Two identical levers work our rivet gun, so we need 40,000 a year. This note covers the bare lever.

Measure from the pivot, a 7.85 mm pin in a fork with a 16.9 mm gap. A second 7.85 mm pin at 21 mm, parallel to the first, carries two links that sit 16.5 mm apart. The moulded grip slides on from the far end: its mouth sits at 240 mm, its blind floor at 362 mm, and its bore tapers from 15.9 to 15.3 mm. It has to stay put when pulled.

The hand pushes at 300 mm, across the pins, with up to 282 N. The link pin then takes 4.2 kN and the pivot 3.9 kN, mostly crosswise; lengthwise they squeeze the part between them. At the closed end the lever lands on a steel block about 86 mm from the pivot. Keep it light; it's used outdoors.

Stock 16 × 2 mm tube in C45 fits the fork, the links and the grip as it comes. It weighs 0.25 kg a piece; solid bar would weigh 0.58 kg. It is sawn, drilled, hardened and chrome plated.

Bending peaks at the link pin: 282 N × 279 mm = 79 Nm. Both 8 mm holes run across the bending direction, through the tube's neutral axis, so they take little from its strength. The stress there is about 315 MPa, which is why the tube is hardened.

The pins press on two 2 mm walls, at about 134 MPa. Along the tube they only squeeze the 13 mm between the holes, so the front end can stop 6.5 mm ahead of the pivot. The tube is 368.5 mm long and reaches the grip's floor. A knurl on the last 25 mm keys the grip, and chamfered ends help it on.

The part in CadQuery (millimetres):

```python
"""Handle. The origin is the pivot."""

import cadquery as cq

CRANK = 21
PIVOT_HOLE = 8
EDGE = 0.5
TUBE_D, TUBE_AHEAD, GRIP_AT = 16, 6.5, 240
TUBE_WALL = 2
GRIP_DEPTH = 122
TUBE_L = TUBE_AHEAD + GRIP_AT + GRIP_DEPTH

# A knurl is rolled on the far end, under the grip; it is drawn plain
handle = (
    cq.Workplane("YZ")
    .workplane(offset=-TUBE_AHEAD)
    .circle(TUBE_D / 2)
    .circle(TUBE_D / 2 - TUBE_WALL)
    .extrude(TUBE_L)
    .edges("%CIRCLE")
    .chamfer(EDGE)
)
pivot_holes = (
    cq.Workplane("XY")
    .pushPoints([(0, 0), (CRANK, 0)])
    .circle(PIVOT_HOLE / 2)
    .extrude(TUBE_D, both=True)
)

result = handle.cut(pivot_holes)
```
